Eight posts hold a quadcopter's top plate 35 mm above its lower plate. I want one part for all eight places.

Take the lower end face as datum, with the axis upright. An M3 screw enters each end on the axis and reaches 6 to 7 mm in. Moulded sleeves are pushed down over six of the posts; their bores narrow to 5.75 mm and should grip a 6 mm post without tearing.

The worst pull comes where an arm is bolted on. At full thrust 7 N m pries over about 19 mm, shared by two bolts, so allow 200 N a post. Some bending comes on top. Weight matters. We need 80,000 a year.

Aluminium 7075-T6 turned from bar: light, and strong enough to hold M3 threads without inserts. At 80,000 a year, a plain round part that comes off a bar lathe is what keeps the cost down.

The diameter is 6 mm, as the sleeves need, and the length is 35 mm. Both ends are alike, so it can't go in upside down. Each is drilled 2.5 mm to a depth of 11 mm and threaded for 8 mm, which takes the longest screw with a millimetre to spare and leaves room for the tap's tip. The middle 13 mm stays solid.

Round the thread, π/4 × (6² − 3²) = 21 mm² of metal carries the 200 N at about 9 MPa, so pull isn't critical. The added bending still has to be measured on the frame. A 0.3 mm chamfer at each end lets the sleeves start without being cut. Anodising protects the surface.

CAD program (CadQuery, mm):

```python
"""Standoff."""

import cadquery as cq

STANDOFF_D, STANDOFF_L, STANDOFF_THREAD, STANDOFF_DRILL, STANDOFF_CHAMFER = 6, 35, 8, 11, 0.3
M3 = 3
M3_CORE = 2.5

post = (
    cq.Workplane("XY")
    .circle(STANDOFF_D / 2)
    .extrude(STANDOFF_L)
    .edges("%CIRCLE")
    .chamfer(STANDOFF_CHAMFER)
)
for end in (">Z", "<Z"):
    post = (
        post.faces(end)
        .workplane(origin=(0, 0, 0))
        .cboreHole(M3_CORE, M3, STANDOFF_THREAD, STANDOFF_DRILL)
    )

result = post
```
